A hollow end link of a bracelet needs its back closed where it rests on the wrist. The link is a rounded pebble, 9.3 mm wide and 11.8 mm from its hinge pin to its free tip, with a rim 0.55 mm wide that lies 1.0 mm below the pin's axis. Two pockets, each 1.3 mm wide, break the rim at the hinge, and the next link's knuckles turn in them. At the hinge the next link's back swings up to 32° toward this one, so nothing may come closer to the pin than 0.37 mm along the row, measured 1.3 mm below its axis. At the free tip a 0.6 mm wire ring lies in a groove that is open toward the back, and this part must shut that groove. Soap and water have to run out, the skin should feel no sharp edge, and the bracelet is worn daily. The yearly need is 600.

Closing the back without trapping water calls for a pierced plate, so I cut it by laser from 0.3 mm phosphor bronze sheet, which contains no nickel, and silver-solder it to the rim.

A closed frame, 0.55 mm wide, follows the rim all the way round. It is soldered wherever the rim stands, bridges the hinge pockets and forms the floor of the ring's groove. At the hinge the frame ends 0.37 mm short of the pin, so that the two backs just clear each other at full curl. Its corners there are rounded.

Inside the frame, one loop and eight spokes spread the pressure on the skin. They are 0.4 mm wide, a little more than the sheet is thick, which suits laser cutting. The middle is a narrow wedge-shaped window, 2.7 mm long. The cells' corners have a radius of 0.1 mm.

Left square, as the laser cuts them, the edges on the skin side would feel sharp. They are rounded to a radius of 0.1 mm, by tumbling the plate before it is soldered. That leaves a flat 0.2 mm wide along each bar.

CAD program (FreeCAD, mm):

```python
"""Clasp end grille. The hinge pin lies at x = 5.7; z = 0 is the worn side, 1.3 mm below the pin's axis."""

from math import radians, sin, tan

import FreeCAD as App
import Part
from FreeCAD import Vector

END = [(-3.8, 4.9, 3.5), (-6.2, 1.4, 4), (-6, -1.8, 4), (-2.8, -5, 4), (5.7, -2.9, 3), (6.6, 1.1, 3.5), (3.9, 4, 4)]
LARGE_L = 11.4
DEPTH = 2.5
FACE = 1.2
RIM = 0.55
MOST_BEND = 32
GRILLE_T = 0.3
SKIN = FACE - DEPTH  # the side of a grille that is worn
MITRE = -SKIN * tan(radians(MOST_BEND / 2))  # how far a frame stands back from the pin
BAR = 0.4
CELL_R = 0.1
FRAME_R = 1.9
EDGE_R = 0.1  # on the worn side, for the skin
END_LOOP = [(-2.7, 3.1, 2), (-4.2, 1, 2.5), (-4, -1.3, 2.5), (-2.1, -3.1, 2), (3.9, -1.6, 1.3), (4.2, 1.1, 1.5), (2.6, 2.4, 2)]
END_WINDOW = [(-1.3, 0.8), (-1.3, -0.6), (1.4, -0.1), (1.4, 0.3)]
END_SPOKES = [(-0.6, 0.8, 117), (-1.3, 0.9, 173), (-1.3, -0.7, 191), (-0.6, -0.6, 241), (0.3, -0.4, 295), (1.4, -0.3, 344), (1.4, 0.5, 12), (0.4, 0.6, 61)]


def rounded(corners):
    """An outline through rounded corners."""
    points = [Vector(x, y, 0) for x, y, _ in corners]
    arcs = []
    for i, (corner, (_, _, r)) in enumerate(zip(points, corners)):
        back = (points[i - 1] - corner).normalize()
        ahead = (points[(i + 1) % len(points)] - corner).normalize()
        half = back.getAngle(ahead) / 2
        start = corner + back * (r / tan(half))
        middle = corner + (back + ahead).normalize() * (r / sin(half) - r)
        end = corner + ahead * (r / tan(half))
        arcs.append((start, middle, end))
    edges = []
    for i, (start, middle, end) in enumerate(arcs):
        edges.append(Part.LineSegment(arcs[i - 1][2], start).toShape())
        edges.append(Part.Arc(start, middle, end).toShape())
    return Part.Face(Part.Wire(edges))


def trimmed(outline, length, hinges, inset):
    """An outline that is cut off square at its hinges, and inset."""
    plan = outline.makeOffset2D(-inset)
    for side in hinges:
        beyond = Part.makePlane(length, 2 * length, Vector(-length / 2, -length, 0))
        plan = plan.cut(beyond.translated(Vector(side * (length - inset), 0, 0)))
    return plan.Faces[0]


def web(loop, spokes, bar):
    """The bars within a grille's frame."""
    outline = rounded(loop)
    bars = [outline.cut(outline.makeOffset2D(-bar)).Faces[0]]
    for x, y, angle in spokes:
        spoke = Part.makePlane(LARGE_L, bar, Vector(0, -bar / 2, 0))
        bars.append(spoke.rotated(Vector(0, 0, 0), Vector(0, 0, 1), angle).translated(Vector(x, y, 0)))
    return bars


def grille(outline, length, hinges, rim, bars, middle):
    """A frame that runs all round, the cells that the bars leave in it, an opening in the middle, and round edges on the worn side."""
    core = trimmed(outline, length - 2 * MITRE, hinges, FRAME_R)
    openings = [middle]
    for cell in core.makeOffset2D(FRAME_R - rim).cut(bars).Faces:
        for inner in cell.makeOffset2D(-CELL_R).Faces:
            openings.extend(inner.makeOffset2D(CELL_R).Faces)
    plan = core.makeOffset2D(FRAME_R).cut(openings).Faces[0]
    plate = plan.extrude(Vector(0, 0, GRILLE_T)).removeSplitter()
    worn = [edge for edge in plate.Edges if edge.BoundBox.ZMax < GRILLE_T / 2]
    return plate.makeFillet(EDGE_R, worn)


# Hinges are the ends of a link that have one, -1 and 1; an end link has only one.
hinges = (1,)

corners = [Vector(x, y, 0) for x, y in END_WINDOW]
surround = Part.Face(Part.makePolygon(corners + corners[:1])).makeOffset2D(BAR)
bars = surround.multiFuse(web(END_LOOP, END_SPOKES, BAR))
middle = rounded([(x, y, CELL_R) for x, y in END_WINDOW])
centred = Vector(-sum(hinges) * MITRE, 0, 0)

result = grille(rounded(END), LARGE_L, hinges, RIM, bars.translated(centred), middle.translated(centred))
Part.show(result)
```
